The sloping top of a cart's nose is closed by a removable panel that carries the controls. Work from the middle of the slope's upper edge; distances run down the slope.

The hull's rim is 500 mm wide and ends 175 mm down, with front corners of about 80 mm radius. The panel may overhang the front by up to 5 mm. M4 weld nuts are at ±238, 31 down, and ±130, 164 down. Inside the rim the opening is free to ±223 and from 24 to 147 down, with 45 mm front corners.

On the vehicle's left goes a touch screen: front 141 x 116, cut-out 123 x 99. On its right go a lamp, start, reset and an emergency stop, all 22 mm devices with a key against turning. The stop's head is 40 mm across, and the contact blocks are 30 x 40 beneath. Gloved hands, dry hall, 24 a year.

A flat plate is all the slope needs. I laser cut it from 3 mm 5052, which doesn't rust where the powder coat gets chipped, and which stays stiff when someone hits the stop button.

It is 499 mm wide and starts 1 mm below the upper edge, to leave a seam. It ends 177 down, so it covers the rim's front edge by 2 mm. The front corners have an 80 mm radius, like the rim.

The screen's cut-out is centred 139 left and 87 down. The four devices form a square of 64 mm pitch, 126 and 190 right, 54 and 118 down. That leaves 29 mm between the stop's head and a neighbour's 30 mm bezel, enough for a glove, and the contact blocks still clear the rim. The stop takes the outer front corner, nearest to a person beside the nose.

The device holes are 22.5 mm with a 3.4 mm key notch, which leaves room for the coat. Four 5.5 mm holes give the M4 screws play to centre the panel.

The model, in CadQuery:

```python
"""Control panel."""

import cadquery as cq

SIDES = (1, -1)
CLEAR = {3: 3.4, 4: 4.5, 5: 5.5, 6: 6.6, 8: 9, 10: 11}  # clearance holes
SHEET = 3
HALF_W = 250
SEAM = 1
COVER_W = 2 * HALF_W - SEAM
SCREW_X = 238
PANEL_L, PANEL_R = 177, 80
PANEL_SCREWS = [(s * x, y) for s in SIDES for x, y in ((SCREW_X, -31), (130, -164))]
DEVICE_HOLE = 22.5
NOTCH_W = 3.4
NOTCH_TO = 13.1
BUTTON_X, BUTTON_Y, BUTTON_PITCH = -190, -54, 64
LAMP_AT, START_AT = (BUTTON_X, BUTTON_Y), (BUTTON_X + BUTTON_PITCH, BUTTON_Y)
STOP_AT, RESET_AT = (BUTTON_X, BUTTON_Y - BUTTON_PITCH), (BUTTON_X + BUTTON_PITCH, BUTTON_Y - BUTTON_PITCH)
SCREEN_AT = (139, -87)
SCREEN_CUTOUT = (123, 99)


def keyed_holes(*points):
    """The cut-outs for 22 mm devices; a notch keeps each device from turning."""
    notches = (
        cq.Workplane("XY")
        .pushPoints([(x, y + NOTCH_TO / 2) for x, y in points])
        .rect(NOTCH_W, NOTCH_TO)
        .extrude(SHEET)
    )
    return cq.Workplane("XY").pushPoints(points).circle(DEVICE_HOLE / 2).extrude(SHEET).union(notches)


screen = (
    cq.Workplane("XY")
    .center(*SCREEN_AT)
    .rect(*SCREEN_CUTOUT)
    .extrude(SHEET)
    .edges("|Z")
    .fillet(1.5)
)

panel = (
    cq.Workplane("XY")
    .center(0, -(PANEL_L + SEAM) / 2)
    .rect(COVER_W, PANEL_L - SEAM)
    .extrude(SHEET)
    .edges("|Z and <Y")
    .fillet(PANEL_R)
    .edges("|Z and >Y")
    .fillet(2)
    .cut(screen)
    .cut(keyed_holes(LAMP_AT, START_AT, STOP_AT, RESET_AT))
    .faces(">Z")
    .workplane(origin=(0, 0, SHEET))
    .pushPoints(PANEL_SCREWS)
    .hole(CLEAR[5])
)

result = panel
```
